A prosthetic thumb swings across the palm on this shaft, driven by a lever at its rear end. Distances run from the shaft's rear end.

- Two plain bushes carry it, at 6.3 to 10.3 mm and 20.7 to 24.7 mm, with 4.03 mm bores.
- The thumb's hub sits between them and is fixed by a 1.5 mm spring pin at 15.5 mm.
- The lever, 4 mm thick, is fixed by another 1.5 mm spring pin at 2.3 mm. That pin is turned 38 degrees anticlockwise from the hub's, seen from the front end.
- The shaft is slid in from the front, through bushes, hub and lever.
- Its front end may stand up to 7 mm out of the front bush.
- The drive puts up to 0.65 N m through it, over 90 degrees of swing.
- Indoor use, with the front end in sight. Fifty a year.

Torque passes in at one cross hole and out at the other, so the holes are the weak sections. A 4 mm shaft with a 1.5 mm hole keeps about 8.6 mm³ of torsional modulus, and 650 N mm gives 76 MPa. Each spring pin takes 650 / 4 = 163 N on either side of the shaft. Neither is close to its limit, so the bushes' bore can set the diameter.

I turn it from 303 stainless, which cuts cleanly and needs no coating where it shows. It is 30.5 mm long, with 0.3 mm chamfers so that it threads through four bores without scoring them.

The 38 degrees between the holes sets the lever against the thumb, and a round bar gives a jig nothing to locate on. I mill a flat 0.5 mm deep and 3.5 mm long at the front end, beyond the bush, and both holes are drilled from it.

The part in FreeCAD (millimetres):

```python
"""Swivel shaft."""

import math

import FreeCAD as App
import Part
from FreeCAD import Vector

SHAFT = 4
LEAD = 0.3
SPRING_PIN = 1.5
HUB_X = (29.4, 39.4)
SHAFT_X = (18.9, 49.4)
SHAFT_FLAT = (3.5, 0.5)                                                  # length and depth; the drilling jig for the cross holes locates on it
SWIVEL_X = 21.2
SWIVEL_LEVER = (13, 38)


def block(x0, x1, y0, y1, z0, z1):
    return Part.makeBox(x1 - x0, y1 - y0, z1 - z0, Vector(x0, y0, z0))


HUB_MIDDLE = sum(HUB_X) / 2
SHAFT_PINS = [(HUB_MIDDLE, 0), (SWIVEL_X, SWIVEL_LEVER[1])]

part = Part.makeCylinder(SHAFT / 2, SHAFT_X[1] - SHAFT_X[0])
part = part.makeChamfer(LEAD, [e for e in part.Edges if isinstance(e.Curve, Part.Circle)])
for x, turn in SHAFT_PINS:
    axis = Vector(math.cos(math.radians(turn)), math.sin(math.radians(turn)), 0)
    start = Vector(0, 0, x - SHAFT_X[0]) - axis * SHAFT
    part = part.cut(Part.makeCylinder(SPRING_PIN / 2, 2 * SHAFT, start, axis))
part = part.cut(block(-SHAFT, SHAFT, SHAFT / 2 - SHAFT_FLAT[1], SHAFT, SHAFT_X[1] - SHAFT_X[0] - SHAFT_FLAT[0], 50))

result = part
Part.show(result)
```
